A drone's chemical tank is filled through a neck with a 107 mm outside thread of 5 mm pitch, 34 mm high, and this cap closes it. The neck's thread is moulded 1.7 mm under that size, at 105.3 mm, which leaves play for the scatter of both mouldings. Under the cap goes a soft sponge gasket, 107.4 mm outside, 98 inside and 3 mm thick, which must stay in the cap when it is off. A snap-in breather in an 8 mm hole lets air in as the tank empties; it grips 4.2 mm in all, of which 1.2 mm is the eye of a tether, 18 mm across, lying on the cap. The tether's other end rings the neck and needs its lowest 5.2 mm. Users wear wet gloves, and the liquids include pesticides and fertiliser. We need 3,000 a year.

Polypropylene resists the chemicals and moulds a coarse thread well, so the cap is one injection moulding with its thread formed in the tool.

It is 114 mm across at the rim. Outside and bore both taper for the mould, which leaves 3.2 mm of wall outside the thread at the rim and 3.0 mm at the thread's upper end. Its skirt reaches about 22 mm down the neck, well clear of the tether's ring. The thread stops 4 mm short of the top. The gasket, slightly wider than the thread, snaps into the groove this leaves and stays there when the cap is off.

The top is 3 mm thick, which with the tether's eye makes the 4.2 mm that the breather grips through its central 8 mm hole. A raised ring and six low radial ribs stiffen this wide disc, and they leave the middle flat for the eye. Twelve ribs round the skirt stand about 2 mm proud, so that a wet glove can turn it.

CAD program (build123d, mm):

```python
"""Filler cap."""

import math
from build123d import *

def tan(degrees):
    return math.tan(math.radians(degrees))


def four(x, y):
    return [(-x, -y), (x, -y), (x, y), (-x, y)]


DRAFT = 1
FILLER_D = 107
CAP_D, CAP_H, CAP_TOP = 114, 27, 3
VENT_D = 8


def polygon(points, plane=Plane.XY, r=0):
    with BuildSketch(plane) as sketch:
        Polygon(*points, align=None)
        if r:
            fillet(sketch.vertices(), r)
    return sketch.sketch


def oblong(w, h, r=0, x=0, y=0):
    return polygon([(x + u, y + v) for u, v in four(w / 2, h / 2)], r=r)


def turned(points):
    """A solid of revolution about z, from (radius, z)."""
    return Solid.revolve(polygon(points, Plane.XZ).face(), 360, Axis.Z)


def rod(d, z0, z1, x=0, y=0):
    return Solid.make_cylinder(d / 2, abs(z1 - z0), Plane((x, y, min(z0, z1))))


def peg(d, z0, z1, x=0, y=0, draft=DRAFT):
    """A boss or core pin that stands on z0 and narrows to d at z1."""
    return Solid.make_cone(d / 2 + abs(z1 - z0) * tan(draft), d / 2, abs(z1 - z0), Plane((x, y, z0), x_dir=(1, 0, 0), z_dir=(0, 0, z1 - z0)))


def drafted(sketch, z0, z1, draft=DRAFT):
    """The sketch laid on z0 and drawn to z1, narrowing as it goes."""
    with BuildPart() as prism:
        extrude(sketch, abs(z1 - z0), taper=draft)
        if z1 < z0:
            mirror(about=Plane.XY, mode=Mode.REPLACE)
    return Pos(0, 0, z0) * prism.part


def filler_cap_skin():
    r, rim = CAP_D / 2, CAP_TOP - CAP_H
    with BuildPart() as skin:
        revolve(polygon([(0, rim), (r, rim), (r - 0.6, CAP_TOP - 2), (r - 2.6, CAP_TOP), (0, CAP_TOP)], Plane.XZ), Axis.Z)
        with PolarLocations(r - 0.5, 12, 15):
            add(drafted(oblong(5, 2.4), rim, -1))
        add(turned([(40, CAP_TOP), (40.4, CAP_TOP + 1.2), (42, CAP_TOP + 1.2), (42.4, CAP_TOP)]))
        with PolarLocations(27, 6):
            add(drafted(oblong(28, 2), CAP_TOP, CAP_TOP + 1, 10))
    return skin.part


with BuildPart() as cap:
    add(filler_cap_skin())
    add([peg(FILLER_D, CAP_TOP - CAP_H, 0, draft=0.6), rod(VENT_D, 0, CAP_TOP)], mode=Mode.SUBTRACT)

result = cap.part
```
